Along each side of the robot, a plastic shell ends in an inward flange. Just above it, the wall has a long opening for a light. One part per side should carry the light and hold the flange down.

Datum: flange top, mid-length; depths are from the wall's outer face.

- Opening: 4 to 47 mm up, about 980 mm long.
- Lens: 12 mm thick, to stand 1 mm proud. Four M3 screws enter its back from inside, 39 mm up, at x = ±130 and ±390. The acrylic must be free to expand.
- LED lead: passes inward at x = 425, 25.5 mm up, in an 8 mm bush.
- Frame screws: M6 from below at x = ±96 and ±596, 29 mm deep, in steel sleeves that end level with the flange top. The sleeves, 10 mm across, stand in 21 × 11 mm slots in the flange, which point to the robot's middle. Rubber rings push the flange up.
- Shell: two M4 screws from below at x = ±30, same depth. It shrinks several millimetres in frost.

200 a year; damp.

The light needs an upright back and the flange a flat clamp, so the section is an angle: a 32 mm foot and a 50 mm upright, folded from 3.04 mm S235. The upright covers the whole opening. Its face stands 11 mm behind the wall's outer face, which leaves the 12 mm lens 1 mm proud.

At 1230 mm the rail reaches past the outermost M6 screws and spreads their hold along the flange. The foot rests on the steel sleeves, so the screws clamp metal to metal and the plastic can slide beneath.

Nobody can hold a nut inside the closed shell. The foot therefore has 8.7 and 5.4 mm holes for clinched M6 and M4 nuts. The shell's own two screws sit close to mid-length, so it shrinks toward the middle from both ends.

The lens screws pass through slots 5.4 mm long for the acrylic's movement. One laser cut and one bend make the part; zinc plating protects it.

The part in FreeCAD (millimetres):

```python
"""Light rail. Angle inside the shell: it carries the light strip, and its foot, with clinch nuts, holds the flanges down. Its heel lies along x, level with the flange's top and 11 mm in from the wall's outer face; y points inward."""

import math
import FreeCAD as App
import Part
from FreeCAD import Vector

HALF_WIDTH = 445
SEAM_Z = 596
SHELL_WALL = 5
LIGHT_Z = 605
LIGHT_H = 43
BODY_BOLT_X, BODY_BOLT_Y = (-596, -96, 96, 596), 416  # a driver passes beside the tyres
RAIL_SCREW_X = (-30, 30)
DIFFUSER_T = 12
DIFFUSER_PROUD = 1
DIFFUSER_SLOT = 5.4
LED_LEAD_X = 425
LED_LEAD_HOLE = 8
LED_Z, DIFFUSER_SCREWS = LIGHT_Z + LIGHT_H / 2, [(x, LIGHT_Z + LIGHT_H - 8) for x in (-390, -130, 130, 390)]
LIGHT_RAIL, LIGHT_RAIL_FOOT, LIGHT_RAIL_H = 1230, 32, 50
LIGHT_RAIL_Y = HALF_WIDTH + DIFFUSER_PROUD - DIFFUSER_T
SHEET = 3.04
CLEAR = {3: 3.4, 4: 4.5, 5: 5.5, 6: 6.6, 8: 9, 10: 11, 12: 12.5}  # holes for screws
CLINCH = {4: 5.4, 6: 8.7}  # holes for self-clinching nuts


def bent_section(width, height, thickness, radius):
    """Sheet bent at a right angle, with that inside radius."""
    outer = radius + thickness  # also the distance of the bend's centre from both outer faces
    outer_mid = outer - outer * math.sqrt(0.5)
    inner_mid = outer - radius * math.sqrt(0.5)
    edges = [
        Part.LineSegment(Vector(0, outer, 0), Vector(0, width, 0)),
        Part.LineSegment(Vector(0, width, 0), Vector(0, width, thickness)),
        Part.LineSegment(Vector(0, width, thickness), Vector(0, outer, thickness)),
        Part.Arc(Vector(0, outer, thickness), Vector(0, inner_mid, inner_mid), Vector(0, thickness, outer)),
        Part.LineSegment(Vector(0, thickness, outer), Vector(0, thickness, height)),
        Part.LineSegment(Vector(0, thickness, height), Vector(0, 0, height)),
        Part.LineSegment(Vector(0, 0, height), Vector(0, 0, outer)),
        Part.Arc(Vector(0, 0, outer), Vector(0, outer_mid, outer_mid), Vector(0, outer, 0)),
    ]
    return Part.Face(Part.Wire([e.toShape() for e in edges]))


def slot(x, z, length, width, depth):
    """Slot along x, centred on x and z, cut from y = 0 inward."""
    r = width / 2
    a, b = x - length / 2 + r, x + length / 2 - r
    edges = [
        Part.LineSegment(Vector(a, 0, z - r), Vector(b, 0, z - r)),
        Part.Arc(Vector(b, 0, z - r), Vector(b + r, 0, z), Vector(b, 0, z + r)),
        Part.LineSegment(Vector(b, 0, z + r), Vector(a, 0, z + r)),
        Part.Arc(Vector(a, 0, z + r), Vector(a - r, 0, z), Vector(a, 0, z - r)),
    ]
    return Part.Face(Part.Wire([e.toShape() for e in edges])).extrude(Vector(0, depth, 0))


section = bent_section(LIGHT_RAIL_FOOT, LIGHT_RAIL_H, SHEET, SHEET)
foot, inset = SEAM_Z + SHELL_WALL, LIGHT_RAIL_Y - BODY_BOLT_Y
rail = section.translated(Vector(-LIGHT_RAIL / 2, 0, 0)).extrude(Vector(LIGHT_RAIL, 0, 0))

holes = []
for d, places in ((CLINCH[6], BODY_BOLT_X), (CLINCH[4], RAIL_SCREW_X)):
    holes += [Part.makeCylinder(d / 2, SHEET, Vector(x, inset, 0)) for x in places]
holes += [slot(x, z - foot, DIFFUSER_SLOT, CLEAR[3], SHEET) for x, z in DIFFUSER_SCREWS]
holes.append(Part.makeCylinder(LED_LEAD_HOLE / 2, SHEET, Vector(LED_LEAD_X, 0, LED_Z - foot), Vector(0, 1, 0)))

result = rail.cut(holes)
Part.show(result)
```
